Above a wrist joint's circuit board, something has to hold three lid posts upright and give the wires a place to be tied.

Measure from the board's top and the joint's axis. Three hexagon standoffs, 5.5 across flats with M3 threads, end 10 mm up on a 58 mm circle at 60, 180 and 300°. The lid posts stand over them, each with an M3 stud 5 mm long, and the lid's screws are tightened to 0.4 N m. In the centre a tube turns whose head is 12 mm across; it is already there when your piece goes on. A 3 mm bundle of wires crosses the 180° radius squarely, 17 mm from the axis. It is twisted a full turn either way, so it needs a 2.5 mm cable tie there. Plugs on the board should stay within reach. So should the button on top of the brake solenoid, which frees the joint by hand. The solenoid stands on the board at 225°, its middle 21 mm from the axis; it is 11 mm along the radius, 12 across and 14 high. The housing is 68 mm inside. 12,000 a year.

Three posts and access to the plugs suggest a three-armed star and not a disc. The arms are 7.6 mm wide, enough to seat a 5.5 mm hexagon, and run from a 26 mm hub to the 58 mm circle. Their ends stay within 66 mm, inside the housing. The solenoid rises between two arms, 2.5 mm clear of the hub. Each of the three arms has a 3.2 mm hole that the post's stud passes through, so post and standoff clamp the plate between them.

The centre hole is 13 mm, which lets the tube's 12 mm head through with 0.5 all round.

The tie sits on the arm at 180°: two slots, 3.6 × 1.6, 5 mm apart, leave a bridge 3.4 wide at radius 17. Beside each slot 2 mm of arm remains.

Loads are light, so 1.5 mm of 5052-H32 will do, and it leaves 3.5 mm of stud in the standoff. The piece is flat with all its holes in one direction, so one die pierces and blanks it from strip. Blanking leaves sharp edges, and the wires lie across them and move as the joint twists them, so a burr could cut their insulation. The blanks are therefore tumbled until all edges are rounded by about 0.2 mm. Fillets of 4 mm join arms and hub.

The model, in CadQuery:

```python
"""Top plate."""

import math
import cadquery as cq

BOARD_HOLE = 3.2
TOP_PLATE = 1.5
EDGE_ROUND = 0.2  # tumbled, so that no burr cuts the wires
TIE_X, TIE_SLOT, TIE_SLOTS_APART = -17, (3.6, 1.6), 5  # a bridge in the top plate for the wires' tie


def polar(radius, degrees):
    return radius * math.cos(math.radians(degrees)), radius * math.sin(math.radians(degrees))


def around(circle, angles):
    return [polar(circle / 2, a) for a in angles]


class Small:
    post_circle, post_angles = 58, [60, 180, 300]
    tube = 11


SMALL = Small()


def make_top_plate():
    """Ties the three lid posts of a small joint together above its board. The plate's underside lies on z = 0, 10 mm above the board's top."""
    plate = cq.Workplane("XY").circle(13).extrude(TOP_PLATE).rotate((0, 0, 0), (0, 0, 1), SMALL.post_angles[0])
    arm = (
        cq.Workplane("XY")
        .center(SMALL.post_circle / 4, 0)
        .slot2D(SMALL.post_circle / 2 + 7.6, 7.6)
        .extrude(TOP_PLATE)
    )
    for angle in SMALL.post_angles:
        plate = plate.union(arm.rotate((0, 0, 0), (0, 0, 1), angle))
    return (
        plate.edges("|Z")
        .filter(lambda e: math.hypot(e.Center().x, e.Center().y) < 14)
        .fillet(4)
        .faces(">Z")
        .workplane(origin=(0, 0, 0))
        .circle(SMALL.tube / 2 + 1)
        .pushPoints(around(SMALL.post_circle, SMALL.post_angles))
        .circle(BOARD_HOLE / 2)
        .center(TIE_X, 0)
        .rarray(TIE_SLOTS_APART, 1, 2, 1)
        .slot2D(*TIE_SLOT, angle=90)
        .cutThruAll()
        .faces("|Z")
        .edges()
        .fillet(EDGE_ROUND)
    )


result = make_top_plate()
```
